After winding, each stator slot has to be closed so that no wire can slip out through its mouth or come near the iron. Radii count from the motor's axis.

The slot begins at radius 18.7, where it is 4.8 mm wide, and opens toward the bore through a mouth 1.8 mm wide. Its walls spread at 11.25° either side of the centre line. Both walls are already lined with 0.19 mm insulating film that starts at radius 18.95 and stands 2.5 mm out of each end of the 32 mm core. Behind it lie 630 turns of 0.17 mm enamelled wire at 220 V mains, which the motor's capacitor can raise to 400 V against the earthed iron. The closure is pushed in from the end of the core, over the wires, and is varnished with them afterwards. Temperatures reach 130 °C. With sixteen slots a motor, that makes 320,000 a year.

The slot is already tightly filled, so a solid wedge would take room from the copper. I use a strip of 0.19 mm oriented polyester film, class B for 130 °C, cut by die and folded hot into a U.

Its round back has an outer radius of 2.7 mm and lies across the mouth at radius 18.7. The fold is 157.5° rather than 180°, so the short legs spread with the slot's walls and lie flat inside the liner. They end at radius 21.7. That is 2.75 mm beyond the liner's edge, so current creeping from a wire round the legs to the tooth has at least that far to go along the film. Round the ends of the film the way is a little shorter: 2.5 mm of overhang and the 0.19 mm edge, about 2.7 mm.

The piece is 37 mm long and ends level with the liner, 2.5 mm outside the core at both ends. The bent back stiffens it for pushing in from the end. Varnish then holds it.

CAD program (CadQuery, mm):

```python
"""Slot wedge."""

from math import cos, pi, radians, sin
import cadquery as cq

SHEET, SHEETS = 0.5, 64
SLOTS = 16
TOOTH = 2.6
SLOT_START = 18.7
FILM, LINER_START, LINER_CUFF = 0.19, 18.95, 2.5  # liners and wedges of oriented polyester film, class B
WEDGE_LAP = 2.75  # the wedge's legs lie inside the liner's, for 3 of creepage to the teeth
STACK = SHEET * SHEETS
SLOT_PITCH = 360 / SLOTS


def film_fold(crown, tips, inset):
    """A U of film that lies inset from both walls of a slot, with its crown and its tips at these radii: centre, outer radius, degrees folded and length of a leg."""
    slant, way = pi / SLOTS, 1 if crown > tips else -1
    centre = (crown + way * (TOOTH / 2 + inset)) / (1 + way * sin(slant))
    radius = abs(crown - centre)
    return centre, radius, 180 + way * SLOT_PITCH, abs(centre - radius * sin(slant) - tips) / cos(slant)


WEDGE_FOLD = film_fold(SLOT_START, LINER_START + WEDGE_LAP, FILM)
facing = 180

centre, radius, angle, leg = WEDGE_FOLD
inner = radius - FILM
start = radians(facing - angle / 2)


def leg_point(r, along):
    """A point on the upper leg, on the face at radius r of the fold, this far from the crown."""
    return (
        centre + r * cos(start) + along * sin(start),
        r * sin(start) - along * cos(start),
    )


def opposite(point):
    """The same point on the lower leg."""
    return point[0], -point[1]


outer_root, outer_tip = leg_point(radius, 0), leg_point(radius, leg)
inner_root, inner_tip = leg_point(inner, 0), leg_point(inner, leg)

result = (
    cq.Workplane("XY")
    .moveTo(*outer_tip)
    .lineTo(*outer_root)
    .threePointArc((centre - radius, 0), opposite(outer_root))
    .lineTo(*opposite(outer_tip))
    .lineTo(*opposite(inner_tip))
    .lineTo(*opposite(inner_root))
    .threePointArc((centre - inner, 0), inner_root)
    .lineTo(*inner_tip)
    .close()
    .extrude(STACK / 2 + LINER_CUFF, both=True)
)
```
